- The core of a gripper's fingertip, with a heel that steers its angle.
- Datum: knuckle pivot, Y up along the fingertip, X away from the object.
- Pivots: 7.95 mm brass bushes at (0, 0) and (30, -11) that leave 5.3 mm of width.
- The heel's sides must be straight and 8 mm from the line between the pivots, because one of them lands on a stop.
- Three rubber pads, 13.5 mm tall and 1.5 mm thick, cover the grip side, centred at Y = 31.75, 46 and 60.25. The lowest sits on X = -8.
- Side pieces that widen the grip are clamped on by two M4 bolts.
- Flat things must be gripped near the top first. A 20 mm rod laid across must not roll along the face.
- Load: up to 87 N on the top pad in a stall.
- 1,600 a year, run dry.

The finger turns on brass without oil and is loaded in its own plane, so it is laser-cut from 5 mm acetal sheet, with both seats reamed to 8 mm. The end play is 0.3 mm.

The worst section crosses the knuckle seat, where two 4 mm walls remain. There 87 N x 60 mm = 5,200 N mm acts on 187 mm³, or 28 MPa, under half of acetal's yield. The inner corner between heel and upright has an 8 mm radius to keep stress from gathering there.

The grip side has two lands with a recess between them, 15 mm high and 4 mm deep. A 20 mm rod sinks in 3.4 mm and rests on two edges. The upper land stands 0.3 mm further out than the lower one, so the top pads meet first and play in the joints does not open the tip. The M4 bolts are 28 mm apart, one near each end of the tip, and keep the side pieces from turning.

The part in CadQuery (millimetres):

```python
"""Finger."""

import math

import cadquery as cq

CORE_T = 5
CLEAR = {2.5: 2.7, 3: 3.2, 4: 4.3, 5: 5.1}
SEAT = 8
HEEL = (30, -11)
HALF_W = 8
TIP_MID = 46
TIP_L = 42
TIP_BACK = 11
LAND_L = 13.5
RECESS = 4
TIP_BOLTS = [(3.5, TIP_MID + way * 14) for way in (-1, 1)]
TOE_IN = 0.3  # the upper land stands proud by what play and bending give under a pinch


def holes(body, points, d):
    top = cq.Workplane("XY", origin=(0, 0, CORE_T / 2))
    return body.copyWorkplane(top).pushPoints(points).hole(d)


def fingertip():
    """Two lands and a recess for the pads, and a waisted back."""
    end, recess = TIP_L / 2, TIP_L / 2 - LAND_L
    back = [(TIP_BACK - 5, -end), (TIP_BACK, 8 - end), (TIP_BACK, -6), (TIP_BACK - 1, -4),
            (TIP_BACK - 1, 4), (TIP_BACK, 6), (TIP_BACK, end - 7), (TIP_BACK - 2, end)]
    face = [(-HALF_W - TOE_IN, end), (-HALF_W - TOE_IN, recess), (RECESS - HALF_W, recess),
            (RECESS - HALF_W, -recess), (-HALF_W, -recess), (-HALF_W, -end)]
    return (
        cq.Workplane("XY", origin=(0, TIP_MID, 0))
        .polyline(back + face)
        .close()
        .moveTo(TIP_BOLTS[0][0], 0)
        .circle(3)
        .extrude(CORE_T / 2, both=True)
    )


heel_arm = (
    cq.Workplane("XY")
    .pushPoints([(HEEL[0] / 2, HEEL[1] / 2)])
    .slot2D(math.hypot(*HEEL) + 2 * HALF_W, 2 * HALF_W, math.degrees(math.atan2(HEEL[1], HEEL[0])))
    .extrude(CORE_T / 2, both=True)
)
finger = (
    cq.Workplane("XY")
    .box(2 * HALF_W, TIP_MID - TIP_L / 2 + 5, CORE_T, centered=(True, False, True))
    .union(heel_arm)
    .edges("|Z")
    .edges(cq.selectors.NearestToPointSelector((HALF_W, HALF_W, 0)))
    .fillet(HALF_W)
    .union(fingertip())
)
finger = holes(finger, [(0, 0), HEEL], SEAT)
finger = holes(finger, TIP_BOLTS, CLEAR[4])

result = finger
```
